The leads of a sack conveyor must cross the floor to the frame of the robot beside it, where people walk and sacks may fall.

Everything lies in one upright plane. Datum: the frame's front face (x = 0) and the floor.
- Start: a cable trunking on the conveyor's far side, at x = 1,545, 205 mm up.
- The conveyor's two side sheets, at x = 665 and 1,545, can be drilled to suit. The part has to be fitted with the conveyor in place.
- End: beside a post of the frame, at x = -160, 470 mm up. A clip can hold it there.
- Leads inside: one of 9 mm, one of 7 and three of 4. They don't move.
- A bought plastic bush is pushed into each end of the part, so that the leads don't chafe on a cut edge.
- Keep it low on the floor.
- 120 a year.

Falling sacks and feet rule out plastic duct, so this is steel tube, 25 mm outside with a 1.5 mm wall, zinc plated. The five leads fill 178 / 484 = 37 % of its bore. In a 20 mm tube they would fill 62 % and jam in the bends.

Three bends in one plane make the route: level through the conveyor, down to the floor, along it, and up beside the post. All have a 60 mm radius, so the bender is set once, and the 9 mm lead turns at more than six times its diameter.

The first bend begins 20 mm outside the conveyor. The 900 mm before it are straight, so the finished tube is pushed in through both side sheets with the conveyor standing.

On the floor it lies flat and stands 25 mm high, still something to step over. About 2.3 m of tube goes into one.

CAD program (CadQuery, mm):

```python
"""Floor conduit."""

import cadquery as cq

CONVEYOR_X = (665, 1545)
TRUNKING_Z = 205
CONDUIT_D = 25
CONDUIT_WALL = 1.5
CONDUIT_R = 60
CONDUIT_X = (585, -160)
CONDUIT_TOP = 470


def make_floor_conduit():
    """From the trunking through both sides of the conveyor, along the floor, and up the frame's end."""
    path = (
        cq.Workplane("XZ")
        .moveTo(CONVEYOR_X[1], TRUNKING_Z)
        .lineTo(CONDUIT_X[0] + CONDUIT_R, TRUNKING_Z)
        .tangentArcPoint((-CONDUIT_R, -CONDUIT_R))
        .lineTo(CONDUIT_X[0], CONDUIT_D / 2 + CONDUIT_R)
        .tangentArcPoint((-CONDUIT_R, -CONDUIT_R))
        .lineTo(CONDUIT_X[1] + CONDUIT_R, CONDUIT_D / 2)
        .tangentArcPoint((-CONDUIT_R, CONDUIT_R))
        .lineTo(CONDUIT_X[1], CONDUIT_TOP)
        .wire()
    )
    return (
        cq.Workplane("YZ", origin=(CONVEYOR_X[1], 0, TRUNKING_Z))
        .circle(CONDUIT_D / 2)
        .circle(CONDUIT_D / 2 - CONDUIT_WALL)
        .sweep(path)
    )


result = make_floor_conduit()
```
